At each corner of a pallet robot's chassis a swivel caster must be held. This piece holds it. All dimensions in mm from the chassis centre (x, y) and the floor (z).

- The caster's top plate is at z = 150, its swivel axis at (600, 518). It has four M10 threads, 105 apart in x and 80 in y. Trail is 30.
- Two upright plates can carry the piece: one with its face at x = 462, the other at y = 420. The chassis end plate has its face at x = 738.
- The corner is closed by a cover at 45 degrees, whose outer face lies on x + y = 1,270.
- A bundle of cables about 50 across rises at (700, 460).
- A 16 mm post under the deck stands on the piece at (718, 506).

The worst caster load is 5.2 kN upward. Dry warehouse. 800 a year.

A flat plate does this: the caster bolts up from below, and two edges are welded to the upright plates. I take 15 mm S355, laser cut.

Suppose that the edge at y = 420 carries everything. With the caster's trail turned outward the lever is 98 + 30 = 128 mm. Then 5,200 × 128 / (276 × 15² / 6) = 64 MPa, and the second welded edge lowers it.

The outline fills the corner from x = 462 to 738, and stops at y = 640. Its 45-degree edge lies on x + y = 1,258, which is 8.5 mm inside the cover's outer face. That also leaves material under the deck post.

The four bolt holes are 11 mm. A 60 mm hole at (700, 460) passes the cables and takes a bush. It stays 15 mm clear of the nearest bolt hole.

The part in build123d (millimetres):

```python
"""Caster plate. x and y count from the chassis centre; z = 0 is the middle of its thickness, 157.5 above the floor."""

from collections import namedtuple
from build123d import *

UP = (0, 0, 1)
SIDES = (-1, 1)  # either side of the swivel axis
FOOT = (Align.CENTER, Align.CENTER, Align.MIN)
CLEAR = {3: 3.4, 4: 4.5, 5: 5.5, 6: 6.6, 8: 9, 10: 11, 12: 13.5}  # ISO 273
HALF = 750
FACE = 740  # side covers
CORNER = 530  # where the corners are cut at 45 degrees
BACK_W = FACE + CORNER - HALF
PLATE = 12
INSIDE = HALF - PLATE
CH_W = 40
RAIL_Y = 360
WALL_Y = RAIL_Y + CH_W
WALL_T = 20
BAY_Y = WALL_Y + WALL_T
BULKHEAD_X = 456
CASTER_X = 600
CASTER_Y = 518
CASTER_H = 150
CASTER_PLATE = 15
Caster = namedtuple("Caster", "d width trail height plate race thread bolts")
MAIN_CASTER = Caster(100, 92, 30, CASTER_H, (132, 106, 12), 92, 10, [(i * 52.5, j * 40) for i in SIDES for j in SIDES])
RISER = (700, 460)
RISER_D = 60


def facing(point, way, x=None):
    """The place at point whose z axis points along way."""
    return Plane(origin=point, x_dir=x, z_dir=way).location


def holes(points, way, d, depth):
    """Plain holes that go in along way."""
    with Locations(*[facing(p, way) for p in points]):
        Cylinder(d / 2, depth, align=FOOT, mode=Mode.SUBTRACT)


def outline(*corners):
    """A sketch through corners (x, y), or (x, y, r) where the corner is rounded."""
    with BuildSketch() as s:
        Polygon(*[c[:2] for c in corners], align=None)
        for x, y, r in [c for c in corners if len(c) == 3]:
            fillet(s.vertices().sort_by_distance((x, y, 0))[0], r)
    return s.sketch


near = BULKHEAD_X + PLATE / 2
with BuildPart() as p:
    extrude(outline((near, BAY_Y), (INSIDE, BAY_Y), (INSIDE, BACK_W), (INSIDE + BACK_W - 640, 640), (near, 640)), CASTER_PLATE / 2, both=True)
    holes([(CASTER_X + x, CASTER_Y + y, -CASTER_PLATE / 2) for x, y in MAIN_CASTER.bolts], UP, CLEAR[10], CASTER_PLATE)
    holes([(*RISER, -CASTER_PLATE / 2)], UP, RISER_D, CASTER_PLATE)

result = p.part
```
